Each tilt bearing of a slab lifter is a steel ring, 75 mm outside and 36 mm wide, that must hang from the frame and come off it together with the beam for service. Design the piece that carries the ring. From the ring's axis, the frame offers a flat 6 mm lug, its inner face 3 mm outboard of the ring's middle, with two holes for M8 bolts, 42 mm up and 36 mm to the front and back. The lug is cut out round the ring and stays 5 mm clear of it, which leaves room for a weld. The frame's underside is 65.4 mm above the axis and rises 5° toward the front. The ring pulls down with 4.0 kN. Yearly need: 200.

A flat plate is enough, because ring, bolts and load lie almost in one plane. It is laser-cut from 6 mm S355, with the two 9 mm bolt holes in the same cut.

A 75 mm round cut-out seats the ring over about 113° of its upper side, some 74 mm of weld on each face. The plate widens from there to 96 mm at the bolts, which leaves 7.5 mm of steel outside each hole.

Taken as a plain beam between the bolts, it carries 4.0 kN x 72 mm / 4 = 72 N m. Above the ring it is 23 mm high, so the stress is about 137 MPa, before counting the ring's own stiffness.

The top edge follows the frame's 5° slope and stays 5 mm below it. That clears the lug's weld, so the plate lies flat against the lug.

The part in FreeCAD (millimetres):

```python
"""Web, the plate that carries the ring.

It is drawn lying flat: the ring's axis is at x = y = 0, y points up and x to the back.
The socket is the frame's tube above it.
"""

import math
import FreeCAD as App
import Part
from FreeCAD import Vector

SIDES = (-1, 1)
CLEAR_M8 = 9
RING_D = 75
WEB_T, WEB_FOOT, WEB_HEAD = 6, 56, 96
WEB_BOLT_Y, WEB_BOLT_Z, WEB_EDGE, WELD_ROOM = 36, 42, 12, 5  # each ring's web is bolted to a lug under its socket
SOCKET_H = 45
SOCKET_Z = 88
SOCKET_RISE = math.radians(5)


def socket_underside(y):
    return SOCKET_Z - SOCKET_H / 2 / math.cos(SOCKET_RISE) - y * math.tan(SOCKET_RISE)


def flank(side):
    return [
        Vector(side * WEB_FOOT / 2, RING_D / 4, 0),
        Vector(side * half, WEB_BOLT_Z - WEB_EDGE, 0),
        Vector(side * half, socket_underside(side * half) - WELD_ROOM, 0),
    ]


half = WEB_HEAD / 2
corners = flank(1) + flank(-1)[::-1]
outline = Part.Face(Part.makePolygon(corners + corners[:1]))
web = outline.extrude(Vector(0, 0, WEB_T))

cutters = [Part.makeCylinder(RING_D / 2, WEB_T + 2, Vector(0, 0, -1))]
for side in SIDES:
    cutters.append(Part.makeCylinder(CLEAR_M8 / 2, WEB_T + 2, Vector(side * WEB_BOLT_Y, WEB_BOLT_Z, -1)))
web = web.cut(cutters)

result = web
Part.show(result)
```
